A robot's sensor arm is built on the bench and then bolted to the robot as one unit. Design the base that it stands on; two a year.

Positions (x forward from the shoulder axis, y left from the centre plane, mm):
- Four posts below, M5: x -72 and 90, y ±66.
- Two arm cheeks above, M4 from below: x -68, -12 and 44, y ±50.
- Scanner bracket, M3 from below: x 87, y ±12.
- Stop button in a 40 x 40 box centred on (-107, 24), M3 from below at y 10 and 38.
- Controller board, M3 from above: x -74 and -22, y ±19.
- Cable connector at (88, -36): a 12 mm way through, M3 from above at y -49 and -23.
- Cables must be able to pass up between the cheeks.
- Load: 34 N m about the shoulder axis.

Everything is screwed to one level, so a flat plate does the job: 6061, 5 mm thick, laser-cut, with the small holes drilled and tapped in a jig. Units fixed from below get clearance holes. Board and connector get M3 threads, which 5 mm of plate holds without nuts.

The arm's 34 N m become 34 / 0.162 = 210 N on a pair of posts, 105 N on each. A front post stands 49 mm from the nearest cheek screw, which makes 5.1 N m. Over a strip 40 mm wide that is about 31 MPa.

The main plate is 183 x 150 mm. Only the stop button lies behind it, so a tail 48 mm wide reaches back there and the rest stays short. Two slots of 70 x 14 mm let cables up between the cheeks.

CAD program (build123d, mm):

```python
"""Platform.

x is counted from the robot's middle, so the shoulder axis lies at x = -124; z = 0 is the plate's underside.
"""

from build123d import *

SHOULDER_AT = (-124, 362)
CLEARANCE = {2.5: 2.9, 3: 3.4, 4: 4.5, 5: 5.5, 6: 6.6}
Z = Vector(0, 0, 1)
DOWN = (Align.CENTER, Align.CENTER, Align.MAX)


def grid(xs, ys):
    return [(x, y) for x in xs for y in ys]


def level(spots, z):
    return [(x, y, z) for x, y in spots]


def carried(frame, spots):
    """Spots of a frame, seen from the frame that it stands in."""
    return [tuple((frame * Location(spot)).position)[:len(spot)] for spot in spots]


BOARD_SCREWS = grid((-26, 26), (-19, 19))
STOP_AT = (-231, 24)
STOP_SCREWS = grid((0,), (-14, 14))
TAIL = 48
POSTS = grid((-196, -34), (-66, 66))
PLATFORM_X, PLATFORM_W, PLATFORM_T = (-208, -25), 150, 5
PLUG_AT, PLUG_SCREWS = (-36, -36), grid((0,), (-13, 13))
SCANNER_FOOT = grid((-37,), (-12, 12))
CHEEK_Z = 46
CHEEK_T = 8
CHEEK_SCREWS = (-68, -12, 44)


def facing(point, way):
    return Plane(origin=point, z_dir=way).location


def holes(points, way, d, depth):
    """Holes into the face whose outward normal is way."""
    with Locations(*[facing(point, way) for point in points]):
        Cylinder(d / 2, depth, align=DOWN, mode=Mode.SUBTRACT)


CHEEK_FEET = [(SHOULDER_AT[0] + x, side * (CHEEK_Z + CHEEK_T / 2)) for x, side in grid(CHEEK_SCREWS, (-1, 1))]
ARM_BOARD_X, PLATFORM_WAY = -172, (-136, 33)  # the board lies behind the shoulder, where a driver reaches it

with BuildPart() as platform:
    with BuildSketch():
        with Locations((sum(PLATFORM_X) / 2, 0)):
            RectangleRounded(PLATFORM_X[1] - PLATFORM_X[0], PLATFORM_W, 5)
        with Locations((PLATFORM_X[0], STOP_AT[1])):  # a tail for the stop button
            RectangleRounded(2 * TAIL, TAIL, 5)
        with Locations(PLATFORM_WAY, (PLATFORM_WAY[0], -PLATFORM_WAY[1])):  # cables pass up between the cheeks
            SlotOverall(70, 14, mode=Mode.SUBTRACT)
    extrude(amount=PLATFORM_T)
    threads = carried(Location((ARM_BOARD_X, 0)), BOARD_SCREWS) + carried(Location(PLUG_AT), PLUG_SCREWS)
    for spots, d in ((POSTS, CLEARANCE[5]), (CHEEK_FEET, CLEARANCE[4]), (SCANNER_FOOT + carried(Location(STOP_AT), STOP_SCREWS), CLEARANCE[3]), (threads, 3), ([PLUG_AT], 12)):
        holes(level(spots, PLATFORM_T), Z, d, PLATFORM_T)

result = platform.part
```
